Each lower corner of a machine cabinet needs a seat for one levelling foot and one swivel caster. The machine weighs 108 kg loaded, and two corners may carry it all on an uneven floor: 530 N each. 1,200 seats a year.

Measured from the cabinet's outer corner, along the front or rear and then inward:
- Foot, M14 stem: 20 and 50 mm at the front corners, 20 and 20 mm at the rear corners.
- Caster centre: 138 and 35 mm, with four M6 screws on 44 x 50 mm. The wheel trails by 28 mm.
- Above lie 40 mm square steel tubes: a post in the corner and a rail along each side. The foot's stem rises 24 mm into them: the post is open at its lower end, and the rail over a front foot has a 16 mm hole.
- The casters are 86 mm high; the tubes' underside is 96 mm above the floor.
- One piece number for all corners is preferred.

Front and rear feet sit at different depths, and left and right corners are mirrored. One flat plate solves both: it carries both M14 threads, and all holes go through, so it can be turned over. Each corner leaves one thread unused.

S235 plate, 10 mm thick, fills the gap between caster and tube. It gives the M14 stem five turns and takes the caster screws without nuts. The outline, 170 x 80 mm, covers the caster's four screws and leaves long edges to weld.

With the wheel trailing inward, 530 N acts 23 mm beyond the rail: 12 N m. Over a 60 mm width that is 12 MPa.

The plate is laser cut, then drilled and tapped in a jig, because the threads need truer holes than the laser leaves. It is coated with the frame, with its threads plugged against the paint.

The model, in FreeCAD:

```python
"""Foot plate. Its origin is the cabinet's corner, half way through the plate. One thread is for a front foot, the other for a rear one."""

import FreeCAD as App
import Part
from FreeCAD import Vector

DOWN = Vector(0, 0, -1)


def both(size, about=0):
    return about - size, about + size


def grid(xs, ys, zs):
    """Every point of the given rows; a single number is a row of one."""
    xs, ys, zs = (row if hasattr(row, "__iter__") else [row] for row in (xs, ys, zs))
    return [Vector(x, y, z) for x in xs for y in ys for z in zs]


WIDTH = 660
DEPTH = 500
SIDE = WIDTH / 2
TUBE, TUBE_RADIUS = 40, 4
POST_X = SIDE - TUBE / 2
REAR_Y = DEPTH - TUBE / 2
FOOT_PLATE = (170, 80, 10)
FOOT_Y = 50
FOOT_THREAD = 14
CASTER_X, CASTER_Y = 192, 35
CASTER_HOLES = 22, 25


def holes(diameter, depth, points, way=DOWN):
    return [Part.makeCylinder(diameter / 2, depth, p, way) for p in points]


length, width, thick = FOOT_PLATE
plate = Part.makeBox(length, width, thick, Vector(0, 0, -thick / 2))
corners = [e for e in plate.Edges if e.BoundBox.ZLength > thick / 2]
plate = plate.makeFillet(TUBE_RADIUS, corners)
plate = plate.cut(
    holes(FOOT_THREAD, thick, grid(SIDE - POST_X, (FOOT_Y, DEPTH - REAR_Y), thick / 2))
    + holes(6, thick, grid(both(CASTER_HOLES[0], SIDE - CASTER_X), both(CASTER_HOLES[1], CASTER_Y), thick / 2))
)

result = plate
Part.show(result)
```
